A keyed pinion slides onto a gearbox shaft and has to be kept there. This part closes the end of the shaft.

- Pinion: bore 16 mm, with a keyway that reaches 10.3 mm from the axis. Its end face is flat to at least 40 mm diameter and stands 1 mm beyond the shaft's end.
- Shaft: M5 thread in the end, 14 mm deep.
- In one of the two places a plastic guard lies 6.5 mm above the pinion's end face, and nothing may touch it.
- The straight teeth give no axial thrust. The joint sees vibration, the pinion's own weight and the screw's tension.
- The key must not creep out.
- Removable with a hexagon key.
- 400 a year.

The keyway sets the diameter. At 22 mm the washer reaches 11 mm from the axis, so it covers the keyway, which ends at 10.3 mm, and bears on the pinion all round.

The guard sets the height. A cap head on any washer would use up the 6.5 mm, so the M5 screw is countersunk flush. The washer is 4 mm thick: the head goes 2.85 mm deep, 1.15 mm stays under it, and 2.5 mm remains to the guard. An M5 x 16 screw then enters the shaft by 11 mm. It goes in with medium threadlocker, so that vibration doesn't loosen it and a hexagon key still does.

It is turned and parted from free-cutting bar in one set-up, with the hole and its seat, then zinc-plated. A 0.8 mm chamfer breaks the outer edge.

The model, in FreeCAD:

```python
"""Pinion washer."""

import FreeCAD as App
import Part
from FreeCAD import Vector

CLEAR = {3: 3.4, 4: 4.5, 5: 5.5, 6: 6.6, 8: 9.0}  # ISO 273 medium
SINK = 2.24  # head of an ISO 10642 screw, in diameters
LEAD_IN = 0.8  # chamfer of the upper outer edge
PINION_WASHER = (22, 4)


def sunk(shape, point, m, through):
    """Clearance hole with the seat of an ISO 10642 head."""
    hole = Part.makeCylinder(CLEAR[m] / 2, through, point - Vector(0, 0, through))
    deep = (SINK * m - CLEAR[m]) / 2
    seat = Part.makeCone(CLEAR[m] / 2, SINK * m / 2, deep, point - Vector(0, 0, deep))
    return shape.cut(hole).cut(seat)


def end_washer(d, t):
    washer = Part.makeCylinder(d / 2, t)
    upper = [e for e in washer.Edges if abs(e.CenterOfMass.z - t) < 1e-6]
    washer = washer.makeChamfer(LEAD_IN, upper)
    return sunk(washer, Vector(0, 0, t), 5, t).removeSplitter()


result = end_washer(*PINION_WASHER)
Part.show(result)
```
